Lower housing for a bench reagent dispenser, 500 a year for six years. Spills must drain away from the live parts below. Datum (mm): x middle, y front, z bench.

- Deck: top z 70, M4 at x/y ±155/172, ±45/310. Frame flanges: z 65.24, x ±158 to ±172.
- Vents, sockets and rear box: stay open below z 57.
- Drives rise through x ±145, y 149 to 283; also a pin at 148/158, a pulley to 149/202, a motor from -109/283 to -71/311.
- Hood: stands on z 80, x ±169, y 143 to 324; its four brackets, 14 wide, lie there under the M4 heads, from x ±149 and y 304 outward.
- Carrier: passes at z 83; its M3 transport screw reaches z 75 at -66/99.5.
- Vessel, slid in along x -16: 65.4 wide, y to 132, z 62 to 80 (from 54.5 before y 8.7); trough 44 wide down to z 55; side tabs 1.5x2 on z 62, y 12 to 45.

Lifting load 11 kg; wiped with ethanol.

Spills, a sliding vessel and a large opening for the drives meet in this housing. I mould it in ABS V0, a flame-retardant grade, because live parts lie under it; 3,000 pieces carry the mould. The walls are 3 mm thick and the sides lean 1.5° for release.

Two gutters, 2.5 mm deep, catch spills. Each has an outlet into the vessel's channel, which is open to the front. The outlets' sills lie at z 77.5, level with the gutters' floors; sills at z 78.5 would keep back the last 1 mm of a spill. The hollow under them is filled down to z 74.5, which keeps 3 mm of wall. A kerb 2.5 mm high rings the drives' opening; its top, at z 82.5, stays below the carrier.

The channel is 66.4 mm wide, which leaves the vessel 0.5 mm a side. Its mouth, below z 62 and before y 9, is 66 mm wide at the floor and leaves 0.3 mm a side. In a channel of 66 mm the mouth would be only 65.6 mm wide and leave 0.1 mm a side, which the tolerances of two mouldings can use up. The vessel rides on ledges at z 62, and their front ends at y 9 stop its step. Grooves hold its tabs down; a slide forms them from the front. Two small beads grip its sides near the rear.

Four spacers stand on the deck and four ribs on the frame's flanges. Lifting by the housing puts 108 N on the four M4 points. They don't share it evenly, as the mass hangs nearer the pair at y 172; if these two carry it all, each takes 108/2 = 54 N.

The part in FreeCAD (millimetres):

```python
"""Base."""

import math
import FreeCAD as App
import Part
from FreeCAD import Vector

Z = Vector(0, 0, 1)
PLATE = 4.76
WALL = 3
WIDTH, DEPTH, BOW, BASE_Z, TOP, BASE_DRAFT = 355, 330, 8, 3, 80, 1.5
SKIRT_Y, SKIRT_Z = 56, 58
TIP_X = -16  # the line of the tips, the channel and the vessel
CHANNEL_W, CHANNEL_END, CHANNEL_Z, LEDGE_Y, LEDGE_Z = 66.4, 133, 54, 9, 62  # the mouth is 0.4 narrower and leaves the vessel 0.3 a side
GUTTERS = [(-162, -54, 21, 122), (23, 161, 21, 122)]
OUTLETS = [(-58, -48, 112, 116), (16, 27, 112, 116)]  # level with the gutters' floors
OPENINGS = [(-147, 147, 148, 301), (140, 153, 148, 162), (140, 151, 183, 205), (-110, -70, 283, 313)]  # drives, release pin, pulley, shift motor
KERB_T, KERB_H, SPRUE = 1.6, 2.5, Vector(0, 311, TOP)  # a kerb keeps spills out of the openings
TAB_Y, TAB_W, TAB_T = (12, 45), 1.5, 2  # the vessel's tabs run in grooves of the channel
TRANSPORT_X, TRANSPORT_DEPTH = -66, 5  # the transport screw reaches through the carrier into this socket
HOOD_W = 338
HOOD_REAR = 324
BRACKET_HOLE = 11
BRACKETS = [App.Placement(Vector(HOOD_W / 2 - WALL, 172, TOP), App.Rotation(Z, 0)),
            App.Placement(Vector(WALL - HOOD_W / 2, 172, TOP), App.Rotation(Z, 180)),
            *(App.Placement(Vector(x, HOOD_REAR - WALL, TOP), App.Rotation(Z, 90)) for x in (-45, 45))]  # the rear pair
BASE_SCREWS = [b.multVec(Vector(-BRACKET_HOLE, 0, 0)) for b in BRACKETS]
DECK_Z = 70
DECK_LOW = DECK_Z - PLATE
NEST = Vector(83, 68.5, 87)
CARRIER_HOLES = [(-33, -32), (-33, 31)]  # tapped; the rear one takes the transport screw
TRANSPORT = (TRANSPORT_X, NEST.y + CARRIER_HOLES[1][1])
VESSEL_W = 65.4


def outline(points, z, r=0):
    """A wire through the points, counterclockwise, its outer corners rounded with r."""
    points = [Vector(x, y, z) for x, y in points]
    corners = []
    for before, p, after in zip(points[-1:] + points[:-1], points, points[1:] + points[:1]):
        u, v = (p - before).normalize(), (after - p).normalize()
        if r and u.cross(v).z > 0:
            corners.append((p - u * r, p + (v - u) * (r * (1 - math.sqrt(0.5))), p + v * r))
        else:
            corners.append((p,))
    edges = []
    for corner, following in zip(corners, corners[1:] + corners[:1]):
        if len(corner) == 3:
            edges.append(Part.Arc(*corner).toShape())
        edges.append(Part.makeLine(corner[-1], following[0]))
    return Part.Wire(edges)


def rect(x0, x1, y0, y1, z, r=0):
    return outline([(x0, y0), (x1, y0), (x1, y1), (x0, y1)], z, r)


def block(x0, x1, y0, y1, z0, z1, r=0, taper=0):
    """Extrudes a rectangle with corners r from z0 to z1."""
    d = (z1 - z0) * math.tan(math.radians(taper))
    low = rect(x0, x1, y0, y1, z0, r)
    high = rect(x0 + d, x1 - d, y0 + d, y1 - d, z1, r - d if r else 0)
    return Part.makeLoft([low, high], True, True)


def pegs(points, d, length, taper):
    """Round bosses that run up from the points."""
    return [Part.makeCone(d / 2, d / 2 - length * math.tan(math.radians(taper)), length, p) for p in points]


def level(points, z):
    return [Vector(p[0], p[1], z) for p in points]


def base_body(inset):
    """The base as a solid, or with inset = WALL the room under it."""
    w, top = WIDTH / 2 - inset, TOP - inset
    height = top - BASE_Z
    bow_r = (w ** 2 + BOW ** 2) / (2 * BOW)
    front = Part.makeCone(bow_r, bow_r - height * math.tan(math.radians(BASE_DRAFT)), height, Vector(0, inset + bow_r, BASE_Z))
    body = block(-w, w, -50, DEPTH - inset, BASE_Z, top, taper=BASE_DRAFT).common(front).Solids[0]
    top_edges = [e for e in body.Edges if e.CenterOfMass.z > top - 0.01]
    body = body.makeFillet(12 - inset, [min(top_edges, key=lambda e: e.CenterOfMass.y)])
    body = body.makeFillet(5 - inset, [e for e in body.Edges if e.CenterOfMass.z > BASE_Z + 1
                                       and (abs(e.CenterOfMass.x) > w - 5 or e.CenterOfMass.y > DEPTH - 10)])
    half = CHANNEL_W / 2 + inset
    ledge = block(TIP_X - half, TIP_X + half, -20, CHANNEL_END + inset, LEDGE_Z - inset, TOP + 1, 6 + inset, -1)
    if inset:
        backing = block(TIP_X - CHANNEL_W / 2 - 4, TIP_X + CHANNEL_W / 2 + 4, -30, TAB_Y[1] + 4, LEDGE_Z - WALL, TOP, 2, -1)  # backs the grooves
        ledge = ledge.fuse(backing).removeSplitter()
    channel = block(TIP_X - half + 3.5, TIP_X + half - 3.5, -20, CHANNEL_END - 3.5 + inset, CHANNEL_Z - inset, LEDGE_Z - inset, 4 + inset, -1)
    mouth = block(TIP_X - half + 0.2, TIP_X + half - 0.2, -30, LEDGE_Y + inset, CHANNEL_Z - inset, LEDGE_Z - inset, 0, -1)
    body = body.cut(ledge).cut(channel.fuse(mouth).removeSplitter())
    for x0, x1, y0, y1 in GUTTERS:  # spill gutters round two islands
        g = inset / 2
        gutter = block(x0 + 2 - g, x1 - 2 + g, y0 + 2 - g, y1 - 2 + g, top - 2.5, top, 9 + g, -40)
        island = block(x0 + 6 + g, x1 - 6 - g, y0 + 6 + g, y1 - 6 - g, top - 2.5, top - 0.5, 6.5 - g, 40)
        body = body.cut(gutter.cut(island))
    return body


def base_room():
    room = base_body(WALL)
    room = room.cut(pegs(level(BASE_SCREWS, DECK_Z), 8.5, 8, -1))  # spacers down to the deck
    room = room.cut(pegs(level([TRANSPORT], TOP - TRANSPORT_DEPTH - WALL), 8, 8, -1))  # boss under the socket
    for x0, x1, y0, y1 in OUTLETS:  # full wall under the outlets
        room = room.cut(block(x0 - WALL, x1 + WALL, y0 - WALL, y1 + WALL, TOP - 2.5 - WALL, TOP, 0, -1))
    for side in (-1, 1):  # ribs that stand on the chassis
        for y in (50, 105):
            x0, x1 = sorted((side * 163, side * 176))
            room = room.cut(block(x0, x1, y - 0.8, y + 0.8, DECK_LOW, TOP, 0, -0.5))
    return room


def base_skirt():
    """What is open below the skirt, at both sides and the rear."""
    x = WIDTH / 2 + 60
    side = Part.makePolygon([Vector(-x, SKIRT_Y - 1, BASE_Z - 1), Vector(-x, DEPTH + 60, BASE_Z - 1),
                             Vector(-x, DEPTH + 60, SKIRT_Z), Vector(-x, SKIRT_Y + 2, SKIRT_Z),
                             Vector(-x, SKIRT_Y - 1, BASE_Z - 1)])
    cut = Part.Face(side).extrude(Vector(2 * x, 0, 0))
    corner = Vector(0, SKIRT_Y + 2, SKIRT_Z)
    cut = cut.makeFillet(5, [e for e in cut.Edges if (e.CenterOfMass - corner).Length < 0.1])
    return cut.cut(Part.makeBox(200, 200, TOP, Vector(-100, 0, 0)))  # the channel hangs lower


def base_grooves():
    """The room for the vessel's tabs, open to the front."""
    grooves = []
    y = TAB_Y[1] + 1
    for s in (-1, 1):
        x0, x1 = sorted(TIP_X + s * (VESSEL_W / 2 + x) for x in (0, TAB_W + 0.3))
        groove = block(x0, x1, LEDGE_Z, LEDGE_Z + TAB_T + 0.2, -y, 80 - y, 0, -0.5)
        grooves.append(groove.rotated(Vector(0, 0, 0), Vector(1, 0, 0), 90))
    return grooves


def base_openings(grow, z0, z1, taper):
    """All openings as one solid, wider by grow on every side at z0."""
    (x0, x1, y0, y1), (_, pin_x, _, pin_y) = OPENINGS[:2]
    wires = []
    for z, g in ((z0, grow), (z1, grow - (z1 - z0) * math.tan(math.radians(taper)))):
        # the drives and the release pin share their front side
        points = [(x0 - g, y0 - g), (pin_x + g, y0 - g), (pin_x + g, pin_y + g),
                  (x1 + g, pin_y + g), (x1 + g, y1 + g), (x0 - g, y1 + g)]
        wires.append(outline(points, z, 3 + g))
    others = [block(a - grow, b + grow, c - grow, d + grow, z0, z1, 3 + grow, taper) for a, b, c, d in OPENINGS[2:]]
    return Part.makeLoft(wires, True, True).fuse(others).removeSplitter()


base = base_body(0)
base = base.cut(base_room())
base = base.cut(base_skirt())
base = base.cut(base_grooves())
base = base.fuse(base_openings(KERB_T, TOP, TOP + KERB_H, 1))
base = base.fuse(pegs([SPRUE], 6, KERB_H, 5))  # stub of the sprue
base = base.cut(base_openings(0, TOP - WALL, TOP + KERB_H, -1))
base = base.cut(pegs(level(BASE_SCREWS, DECK_Z), 4.5, TOP - DECK_Z, -0.5))
base = base.cut(pegs(level([TRANSPORT], TOP - 0.5 - TRANSPORT_DEPTH), 3.2, TRANSPORT_DEPTH + 1, -1))
for outlet in OUTLETS:  # both gutters drain into the channel
    base = base.cut(block(*outlet, TOP - 2.5, TOP, 0, -20))
for s in (-1, 1):  # beads that grip the vessel's skirt where its rear wall stiffens it
    x = TIP_X + s * (VESSEL_W / 2 + 1.05)
    base = base.fuse(block(x - 1.5, x + 1.5, 122, 126, LEDGE_Z, LEDGE_Z + 6, 1.4, 0.5))

result = base
Part.show(result)
```
